In a small gas thruster, three valves feed one nozzle. This piece leads their gas together and sets it turning, whichever valve is open.

Requirements, from the nozzle's axis:
- It lies in an 11 mm bore, in a gap 1 mm high between two flat faces.
- Valve outlets, 2.1 mm across, open on the upper face at 4 mm radius, at 0°, 120° and 240°.
- The lower face is the nozzle seat, 10.6 mm across, with a funnel 3.6 mm wide at its centre.
- A fixed dowel, 2 mm across, stands at 4 mm radius and 60°. It must keep the passages under the outlets.
- The throat downstream is 0.7 mm; the mixer must not throttle it.
- R-134a vapour at 8.3 bar.
- Quantity: one a year.

The two neighbouring faces already close the top and bottom, so the passages can be plain cuts through a sheet. That makes it a laser-cut disc of 304, 10.8 mm across and 1 mm thick, tumbled to take off the burr.

Three slots, 1.2 mm wide, start under the outlets. Each leans 17.5° from the radius, so its outer side runs almost along the edge of the 3.8 mm centre room and the gas enters on a tangent. One slot has 1.2 x 1 = 1.2 mm² of section against the throat's 0.38 mm², so a single open valve is not throttled here.

The dowel's notch is 2.1 mm wide and open to the rim. It fixes the angle while the bore centres the disc, so the two do not fight. About 1 mm of metal stays between notch and centre room.

The model, in FreeCAD:

```python
"""Swirl mixer."""

import math
import FreeCAD as App
import Part
from FreeCAD import Vector

BOND = 0.1  # play: on the disc's radius, and on the width of the dowel's notch
VALVE_R = 4
MIX_D = 11
MIX_T = 1
SWIRL_W = 1.2
SWIRL_D = 3.6
DOWEL_D = 2
DOWEL_ANGLE = 60

ORIGIN = Vector(0, 0, 0)
Z = Vector(0, 0, 1)


def slot(length, width, turn, angle):
    """Slot with its round end on the valve circle at angle, turned from the radius."""
    r = width / 2
    a, b = Vector(0, r, 0), Vector(0, -r, 0)
    c, d = Vector(length, -r, 0), Vector(length, r, 0)
    wire = Part.Wire([
        Part.Arc(a, Vector(-r, 0, 0), b).toShape(),
        Part.LineSegment(b, c).toShape(),
        Part.LineSegment(c, d).toShape(),
        Part.LineSegment(d, a).toShape(),
    ])
    solid = Part.Face(wire).extrude(Vector(0, 0, MIX_T))
    solid.rotate(ORIGIN, Z, turn)
    solid.translate(Vector(VALVE_R, 0, 0))
    solid.rotate(ORIGIN, Z, angle)
    return solid


def swirl_outline():
    """Three slots, one under each valve, enter the swirl chamber on a tangent."""
    lean = math.degrees(math.asin((SWIRL_D - SWIRL_W) / 2 / VALVE_R))
    run = VALVE_R * math.cos(math.radians(lean))
    chamber = Part.makeCylinder(SWIRL_D / 2 + 0.1, MIX_T)
    chamber.rotate(ORIGIN, Z, -lean)  # the seam lies in the mouth of a slot
    slots = [slot(run, SWIRL_W, 180 + lean, angle) for angle in (0, 120, 240)]
    return chamber.multiFuse(slots)


mixer = Part.makeCylinder(MIX_D / 2 - BOND, MIX_T)
mixer.rotate(ORIGIN, Z, DOWEL_ANGLE)  # the seam lies in the dowel's notch
mixer = mixer.cut(swirl_outline())
mixer = mixer.cut(slot(MIX_D / 2, DOWEL_D + BOND, 0, DOWEL_ANGLE))

result = mixer.removeSplitter()
Part.show(result)
```
